A tension spring takes the weight of a robot's vertical slide, and its fixed upper end needs an anchor that stands out from a 12 mm thick aluminium plate with a 4.5 mm through hole. The spring's hook, of 1 mm wire and made to lie round a 6 mm neck, must sit 33 mm off the plate and pulls down along it with up to 17 N. Next to the hole's axis, a rail ends 7 mm below and a stop block begins 5 mm to one side; the hood is 42 mm off the plate. One per machine makes 300 a year.

The anchor is a plain post, 8 mm in diameter and 36 long, turned from bright free-cutting bar. With a 4 mm radius it stays 1 mm clear of the stop block and 3 mm clear of the rail.

The hook lies in a groove 2 mm wide, centred 33 mm from the foot, with a 6 mm neck. That gives the 1 mm wire 1 mm of play, and the 2 mm head beyond it stops the hook from walking off.

An M4 thread 12 deep in the foot takes a screw through the plate from behind, so nothing but the post needs room in front.

At the foot the pull makes 17 N x 33 mm = 561 N mm. The section there, less the thread, has a modulus of 47 mm³, so the stress is 12 MPa. The post is tumbled, so that no burr nicks the wire, and blackened.

CAD program (CadQuery, mm):

```python
"""Long spring post."""

import cadquery as cq

LEAD_IN = 0.4
RAIL_SEAT = 12
SPRING_Z = 45
SPRING_NECK = 6
SPRING_POST_D, SPRING_GROOVE, SPRING_POST_HEAD, SPRING_POST_HOLE = 8, 2, 3, 12


def spring_post(foot):
    """The spring's hook lies in its neck."""
    neck, r = SPRING_Z - foot, SPRING_POST_D / 2
    low, high, top = neck - SPRING_GROOVE / 2, neck + SPRING_GROOVE / 2, neck + SPRING_POST_HEAD
    post = (
        cq.Workplane("XZ")
        .polyline([(0, 0), (r, 0), (r, low), (SPRING_NECK / 2, low), (SPRING_NECK / 2, high), (r, high), (r, top - LEAD_IN), (r - LEAD_IN, top), (0, top)])
        .close()
        .revolve(360, (0, 0), (0, 1))
    )
    hole = cq.Workplane("XY").circle(4 / 2).extrude(min(top, SPRING_POST_HOLE))
    return post.cut(hole)


result = spring_post(RAIL_SEAT)
```
